Down the middle of a robot track's bed we need a floor that carries cable troughs and catches what falls. One design serves all three 3,000 mm bed sections.

Datum: the section's middle, on top of its cross ties.
- Ties, 80 mm wide, lie 428 and 1,284 mm to either side. The beams are 310 mm apart. Above them the opening narrows to 300 mm, 92 mm over the ties.
- The trough's middle line is 38 mm off centre. About that line each tie has M5 threads 40 mm apart. On the outer ties, M5 threads 116 apart are also used, and M6 threads on 70 x 40 mm for chain brackets.
- Trough ends are screwed to this part with M5, 40 apart, 1,483 mm out.
- Plugs pass through from below, in areas of 114 x 101 mm, 115 mm either side of each inner tie.

The load is under 10 kg a metre. It must be earthed through its screws. 90 a year.

A folded channel in 1.9 mm DC01 is stiff enough and quick to make at this number. It is 2,996 mm long, which leaves 4 mm between neighbours. The channel is 256 mm wide and 68 high, with lips of 24 mm turned outward to cover the gap toward the beams.

Over the lips it measures 304 mm. That passes between the beams, but not flat through the 300 mm opening above, so the tray slides in from the bed's end. It can also be let in from above: tipped 30 degrees about its length it spans only 277 mm, and is laid flat once the lip on the rack's side is under the edge of the opening.

All hole patterns are cut in every tray, so one part fits any section: 5.5 mm holes for the M5 screws, 6.6 mm for the chain brackets, and four windows of 116 x 110 mm for the plugs. Each side wall also has slots near its ends.

It is powder-coated, but stays bare round the screw holes, where it gets its earth.

The part in build123d (millimetres):

```python
"""Tray."""

from build123d import *

T2 = 1.9
T3 = 3.04
T5 = 4.76
T6 = 6.35
BEND_R = {T2: 4, T3: 4, T5: 9, T6: 8}
CLEAR = {4: 4.5, 5: 5.5, 6: 6.6, 8: 9, 10: 11, 12: 13.5}
SECTION = 3000
BRACKET_PITCH = 856
STATIONS = [k * BRACKET_PITCH for k in (-1.5, -0.5, 0.5, 1.5)]  # from a section's middle
TRAY_L, TRAY_W, TRAY_H, TRAY_LIP = SECTION - 4, 256, 68, 24
CHAIN_X = 38
TRAY_SCREWS, TRAY_END_SCREWS = 40, TRAY_L / 2 - 15
END_SLOT_Y, END_SLOT_Z, END_SLOT = 30, (20, 48), (20, 7)
SOCKET_Y, SOCKET_WINDOW = 115, (116, 110)
CHAIN_END_HOLES = (70, 40)
CLAMP_HOLES = 116


def grid(across, along, x=0, y=0):
    """The corners of a rectangular hole pattern; a zero side gives a pair."""
    return sorted({(x + i * across / 2, y + j * along / 2) for i in (-1, 1) for j in (-1, 1)})


def bent_section(t, *points):
    """The section of a sheet whose middle plane runs through the points."""
    line = [Vector(p) for p in points]
    ways = [(b - a).normalized() for a, b in zip(line, line[1:])]
    lefts = [Vector(-w.Y, w.X) * t / 2 for w in ways]
    shifts = [lefts[0], *((a + b) / (1 + a.dot(b) / a.dot(a)) for a, b in zip(lefts, lefts[1:])), lefts[-1]]
    with BuildSketch() as section:
        Polygon(*(p - s for p, s in zip(line, shifts)), *[p + s for p, s in zip(line, shifts)][::-1], align=None)
        for p, s, a, b in zip(line[1:], shifts[1:], ways, ways[1:]):
            inward = s * a.cross(b).Z
            for corner, radius in ((p + inward, BEND_R[t]), (p - inward, BEND_R[t] + t)):
                fillet(section.vertices().sort_by_distance(corner)[0], radius)
    return section.sketch


TIE_SCREWS = [p for y in STATIONS for p in grid(TRAY_SCREWS, 0, y=y)]
TIE_CLAMP_SCREWS = grid(CLAMP_HOLES, 2 * STATIONS[-1])
SOCKET_WINDOWS = [p for y in STATIONS[1:3] for p in grid(0, 2 * SOCKET_Y, y=y)]


def channel(section, x, screws, chain_ends=(), windows=()):
    """A folded channel of a section's length, screwed to the ties about x, with slots at its ends."""
    with BuildPart() as part:
        with BuildSketch(Plane.XZ):
            add(section)
        extrude(amount=TRAY_L / 2, both=True)
        with BuildSketch(), Locations((x, 0)):
            with Locations(*screws):
                Circle(CLEAR[5] / 2)
            for y in chain_ends:
                with Locations(*grid(*CHAIN_END_HOLES, y=y)):
                    Circle(CLEAR[6] / 2)
            for at in windows:  # for the terminal boxes' sockets
                with Locations(at):
                    RectangleRounded(*SOCKET_WINDOW, 5)
        extrude(amount=T2, mode=Mode.SUBTRACT)
        with BuildSketch(Plane.YZ):
            with Locations(*(p for z in END_SLOT_Z for p in grid(TRAY_L - 2 * END_SLOT_Y, 0, y=z))):
                SlotOverall(*END_SLOT)
        extrude(amount=TRAY_W, both=True, mode=Mode.SUBTRACT)
    return part.part


wall, lip, low, high = (TRAY_W - T2) / 2, TRAY_W / 2 + TRAY_LIP, T2 / 2, TRAY_H - T2 / 2
section = bent_section(T2, (-lip, high), (-wall, high), (-wall, low), (wall, low), (wall, high), (lip, high))
screws = TIE_SCREWS + TIE_CLAMP_SCREWS + grid(TRAY_SCREWS, 2 * TRAY_END_SCREWS)

result = channel(section, CHAIN_X, screws, (STATIONS[0], STATIONS[-1]), SOCKET_WINDOWS)
```
